Design the cross member that anchors the height lock of an ironing board. Positions count from the lock plate's rocking edge on the centre line, heelward positive, and down from the deck.

The member passes under the 0.76 mm upper flanges of two rails at ±72 mm and ends at the rim, whose inner faces are 311 mm apart. The plate, 1.9 mm thick with a 14 mm shank, rocks in it 9.3 mm down and pulls noseward with up to 422 N. A 7.94 mm rod runs lengthwise 25.5 mm down and needs guiding about 22 mm heelward. There a spring, 10.4 mm inside, also needs a seat. A release shaft lies at -7.2 mm, in two snap-in bearings 10 mm wide and 10.4 mm across, centred 22 and 80 mm to the right. A snap-in handle guide, 12.8 mm across, sits at 118 mm and +5.8 mm. Indoor steam; 200,000 a year.

One folded strip can hold plate, spring, rod and release shaft in line, so I make it a progressive-die channel in 1.21 mm DC01, 40 mm wide and 8.5 mm high, open upward. It reaches from rim to rim and is welded to rails and rim, then powder coated.

The 422 N acts along the board, in the plane of the channel's 40 mm floor. Over the 142 mm between rails it gives 15 N·m, and about 45 MPa at the plate's slot. That slot is 14.8 x 3.2 mm, which leaves the plate room to tilt.

On the heel side, the middle of the wall is folded down instead of up. This ear reaches 35 mm below the deck, narrowing from 60 to 22 mm. Its 8.6 mm hole guides the rod, and a drawn collar standing 1.8 mm proud centres the spring. The bearings and the guide snap into rectangular slots with 0.4 mm of play. Two 5 mm holes drain the trough.

The model, in CadQuery:

```python
"""Lock brace. The plate rocks in its floor, and the lever is clipped under it.

The origin is the middle of the board's heel, at the deck's underside, with y toward the heel and z up; the plate's rocking edge lies at y = -465.
"""

from math import acos, atan2, cos, degrees, hypot, radians, sin, tan
import cadquery as cq

top_w = 330
rim = 9.525
pivot_y = -478
axle_z = -25.5
play = 0.4
weld_play = 0.1
rail_t = 0.76
lance = 1.5
relief = 0.8
brace_w, brace_h, brace_t = 40, 8.5, 1.21
drain_d, drain_x = 5, 45
ear_root, ear_w, ear_z, ear_hole, seat_h = 60, 22, -35, 8.6, 1.8
rod_d = 7.938
plate_t = 1.9
plate_hole = 8.3
shank_w = 14
slot_w = 3.2
hook_back = 13
lever_d = 6.35
lever_in = 10
finger_l = 16
finger_lean = -12
finger_gap = 4.5
handle_x = 118
clip_w = 10
clip_bore = 6.8
clip_wall = 1.8
clips_x, guide_at, guide_wall = (22, 80), 13, 3  # the outer clip stands by the rail, whose steel bears the shaft when the handle is squeezed hard
brace_l, brace_z = top_w - 2 * rim, -rail_t - brace_h  # the braces pass under the rails' upper flanges
plate_y = pivot_y + hook_back  # the slot's edge, on which the plate rocks
cock = degrees(acos(rod_d / hypot(plate_hole, plate_t)) - atan2(plate_t, plate_hole))  # both edges of the hole bite the rod
lever_z = brace_z - play - lever_d / 2


def finger_tip(turn):
    """Where the finger's bearing edge lies from the lever's axis."""
    a = radians(finger_lean + turn)
    y, z = lever_d / 2, -finger_l
    return cq.Vector(0, y * cos(a) - z * sin(a), y * sin(a) + z * cos(a))


lever_y = plate_y - finger_gap + (lever_z + finger_tip(0).z - brace_z) * tan(radians(cock)) - finger_tip(0).y
brace_y0 = lever_y - lever_in
brace_y1 = brace_y0 + brace_w
lock_slots = [  # in the brace's floor: x, y, length, width
    (0, plate_y - weld_play + slot_w / 2, shank_w + 2 * play, slot_w),
    *[(x, lever_y, clip_w + play, clip_bore + 2 * clip_wall + play) for x in clips_x],
    (handle_x, lever_y + guide_at, clip_bore + 2 * guide_wall + play, clip_w + play)]


def make_brace(y, w, t):
    """A channel from rim to rim, with two drain holes."""
    inside = (
        cq.Workplane("XY", origin=(0, y, brace_z + t))
        .box(brace_l, w - 2 * t, brace_h, centered=(True, True, False))
        .edges("|X and <Z").fillet(t)
    )
    drains = (
        cq.Workplane("XY", origin=(0, y, brace_z))
        .pushPoints([(drain_x, 0), (-drain_x, 0)])
        .circle(drain_d / 2)
        .extrude(brace_h)
    )
    return (
        cq.Workplane("XY", origin=(0, y, brace_z))
        .box(brace_l, w, brace_h, centered=(True, True, False))
        .edges("|X and <Z").fillet(2 * t)
        .cut(inside)
        .cut(drains)
    )


def ear_corners():
    """The ear that seats the spring and guides the rod, as (x, z)."""
    side = [(ear_root / 2, brace_z - 3), (ear_w / 2, axle_z + 3), (ear_w / 2, ear_z)]
    return side + [(-x, z) for x, z in side[::-1]]


t = brace_t
part = make_brace(brace_y0 + brace_w / 2, brace_w, t)
for x, y, length, width in lock_slots:
    part = part.cut(
        cq.Workplane("XY", origin=(x, y, brace_z))
        .box(length, width, brace_h, centered=(True, True, False))
        .edges("|Z").fillet(play)
    )
ear_y = brace_y1 - 2 * t - relief
part = part.cut(
    cq.Workplane("XY", origin=(0, ear_y, brace_z))
    .box(ear_root + 2 * lance, brace_w, brace_h, centered=(True, False, False))
)

# ear
ear_inside = (
    cq.Workplane("XY", origin=(0, ear_y, ear_z))
    .box(ear_root, t + relief, brace_z - ear_z, centered=(True, False, False))
    .edges("|X and >Y and >Z").fillet(t)
)
ear_outline = (
    cq.Workplane("XZ", origin=(0, brace_y1, 0))
    .polyline([(ear_root / 2, 0), *ear_corners(), (-ear_root / 2, 0)])
    .close()
    .extrude(brace_w)
)
ear = (
    cq.Workplane("XY", origin=(0, ear_y, ear_z))
    .box(ear_root, 2 * t + relief, brace_z + t - ear_z, centered=(True, False, False))
    .edges("|X and >Y and >Z").fillet(2 * t)
    .cut(ear_inside)
    .intersect(ear_outline)
)

# a drawn collar centres the spring
collar = (
    cq.Workplane("XZ", origin=(0, brace_y1, axle_z))
    .circle((ear_hole + t) / 2)
    .extrude(t + seat_h)
)
bore = (
    cq.Workplane("XZ", origin=(0, brace_y1, axle_z))
    .circle(ear_hole / 2)
    .extrude(2 * (t + seat_h), both=True)
)

result = part.union(ear).union(collar).cut(bore)
```
